Input side of a strain wave reducer: the part that makes a thin ball bearing oval and turns it at up to 7,300 rpm. z = 0 is the motor end.
- Bearing: 30.3 mm bore, 6.2 wide, to sit from z = 1 to 7.2, pushed on from the motor end. Its cage has a 34.7 mm bore and must run free.
- The gear's rim outside must be bent 0.32 mm out along X and in along Y. The bearing keeps 0.008 mm of play, and fits the rim with 0.01, both on diameter.
- An 18 mm hub passes through, up to 0.15 mm off centre.
- A coupling ring, 26 mm across, lies on the end at z = 9.5 and drives through two lugs along X, 4.985 wide and 1.4 high. Backlash counts.
- A 23 mm thrust washer bears at z = 0.
- Peak torque: 2 N m.
- 3,000 a year. The shop can grind only round and flat faces.

An oval that cannot be ground has to come good off the milling cutter, and hardening afterwards would move it. So the cam is 42CrMo4 bar bought at 30 HRC, turned round with a stub to hold it by, and the oval is finish-milled. Cams are gauged across the oval and sorted in 0.004 mm steps.

The half axes differ from the mean by 0.329 mm: the 0.32 asked for, plus half of the two plays. The mean diameter is 30.31 mm, a 0.01 press fit that stretches the bearing's ring by about 70 MPa. A 0.4 mm chamfer leads the bearing on: the oval is 30.17 mm long at its start, 0.13 less than the bore. A 0.3 mm chamfer would leave 30.37, 0.07 more than the bore. A 32.4 mm shoulder stops the bearing inside the cage.

The 18.4 mm bore leaves 0.2 mm each way round the hub. The coupling slots are 5 mm wide, for 0.015 mm of play, and 1.5 deep. Their floor is the shoulder's face, so a grinding wheel passes straight across. A 23 mm nose meets the washer.

CAD program (CadQuery, mm):

```python
"""Cam. The oval's long axis and the two slots lie along X."""

import cadquery as cq

SMALL_EDGE = 0.3
SEAT_EDGE = 0.4  # leads the round bearing onto the oval, whose long axis is 0.67 more than the bore
SLIP = 0.01  # play of the bearing in the gear's rim, on diameter
MODULE = 0.4
WAVE = 0.8 * MODULE  # how far the gear's rim is bent out and in at the bearing's balls
FLEX_BORE = 30.3
FLEX_W = 6.2
FLEX_PLAY = 0.008  # what is left of its 0.02 of radial play once it is pressed on
CAM_BORE, CAM_NOSE_H = 18.4, 1
CAM_SEAT_D = FLEX_BORE + 0.01  # mean diameter of the oval; the press stretches the bearing's thin ring by 70 MPa
CAM_LIFT = WAVE + (FLEX_PLAY + SLIP) / 2  # the oval also takes up the play in and round the bearing; it is finish-milled and graded, not ground
CAM_SHOULDER_D, CAM_SHOULDER_T = 32.4, 0.8
OLDHAM_D = 26
SLOT_W, SLOT_DEPTH = 5, 1.5
CAM_SEAT_TOP = CAM_NOSE_H + FLEX_W
CAM_H = CAM_SEAT_TOP + CAM_SHOULDER_T + SLOT_DEPTH
WASHER_D = 23


def oval(d):
    """Half axes of a ring of that diameter when the cam has bent it."""
    return d / 2 + CAM_LIFT, d / 2 - CAM_LIFT


nose = cq.Workplane("XY").circle(WASHER_D / 2).extrude(CAM_NOSE_H)
seat = (
    cq.Workplane("XY", origin=(0, 0, CAM_NOSE_H))
    .ellipse(*oval(CAM_SEAT_D))
    .extrude(FLEX_W)
    .faces("<Z")
    .edges()
    .chamfer(SEAT_EDGE)
)
shoulder = cq.Workplane("XY", origin=(0, 0, CAM_SEAT_TOP)).circle(CAM_SHOULDER_D / 2).extrude(CAM_SHOULDER_T)
oldham = cq.Workplane("XY", origin=(0, 0, CAM_H)).circle(OLDHAM_D / 2).extrude(-SLOT_DEPTH)

cam = (
    nose.union(seat)
    .union(shoulder)
    .union(oldham)
    .faces(">Z")
    .workplane()
    .hole(CAM_BORE)
    .faces("<Z or >Z")
    .edges(cq.selectors.RadiusNthSelector(0))
    .chamfer(SMALL_EDGE)
    .faces(">Z")
    .workplane()
    .rect(CAM_SHOULDER_D, SLOT_W)
    .cutBlind(-SLOT_DEPTH)
)

result = cam
```
